- Aligns the lower rails of a robot's frame where it folds, and links them when it is open for work.
- Both rails are 20 mm square steel tubes with a 17 mm square bore, end to end at the joint plane. Datum: that plane, on the rails' centre line.
- The spigot stays in the rear rail. The front rail swings onto it about a hinge axis 427.5 mm above the datum.
- At two of the four places an 8 mm lock pin passes level through the front rail, 15 mm ahead of the datum.
- Pull through the pin: up to 3.1 kN.
- It must find its way in with mud about, and with the halves slightly out of line.
- 800 a year.

The front rail arrives on an arc, and this sets the nose. At 16 mm ahead of the joint the rail's lower wall rises 16² / (2 × 436) = 0.29 mm as it swings in. A 15.5 mm nose has 0.75 mm all round in the 17 mm bore, which leaves 0.46 mm for mud and for halves out of line in height. Beyond 16 mm a 20 mm long cone runs down to 10.5 mm and catches a rail that is out of line. Along the cone the gap only grows.

A nose that stayed full to 24 mm would be too tight. The rise there is 24² / (2 × 436) = 0.66 mm, which leaves only 0.09 mm: a rail wall 0.1 mm too thick already jams it.

The shank is 16.9 mm across and 30 mm long, a close fit in the rear rail. There a plug weld holds it. At 8 mm across, that weld sees 3,100 / 50 = 62 MPa.

Reamed to 8.2 mm, the cross hole leaves 68 mm² of the nose, or 46 MPa.

All of it is round, so it is turned from S355 bar, which welds well to the rail. All four have the cross hole, drilled 7.5 mm, so one design serves. At the two pinned places it is reamed to 8.2 mm after welding with the halves closed, so it lines up with its own rail. A hole drilled to its full 8.2 mm would leave the reamer nothing to true; 7.5 mm leaves it 0.35 mm a side.

The part in FreeCAD (millimetres):

```python
"""Spigot."""

import FreeCAD as App
import Part
from FreeCAD import Vector

TUBE = 20
AXLE_WALL = 1.5
SPIGOT_D, SPIGOT_SHANK, SPIGOT_NOSE, SPIGOT_CONE = 15.5, 30, 16, 20  # a short nose clears the rail, which swings in on an arc
LOCK_DRILL = 7.5  # reamed to 8.2 at the pinned places, after welding
LOCK_AT = 15


def turned(profile):
    """A body of revolution about z, from (radius, z) corners."""
    points = [Vector(r, 0, z) for r, z in profile]
    section = Part.Face(Part.makePolygon(points + points[:1]))
    return section.revolve(Vector(0, 0, 0), Vector(0, 0, 1), 360)


SPIGOT_FIT = TUBE / 2 - AXLE_WALL - 0.05
SPIGOT_PROFILE = [(0, -SPIGOT_SHANK), (SPIGOT_FIT - 1, -SPIGOT_SHANK), (SPIGOT_FIT, 1 - SPIGOT_SHANK), (SPIGOT_FIT, -1), (SPIGOT_D / 2, 0),
                  (SPIGOT_D / 2, SPIGOT_NOSE), (SPIGOT_D / 2 - 2.5, SPIGOT_NOSE + SPIGOT_CONE), (0, SPIGOT_NOSE + SPIGOT_CONE)]

spigot = turned(SPIGOT_PROFILE)
spigot = spigot.cut(Part.makeCylinder(LOCK_DRILL / 2, TUBE, Vector(0, -TUBE / 2, LOCK_AT), Vector(0, 1, 0)))

result = spigot
Part.show(result)
```
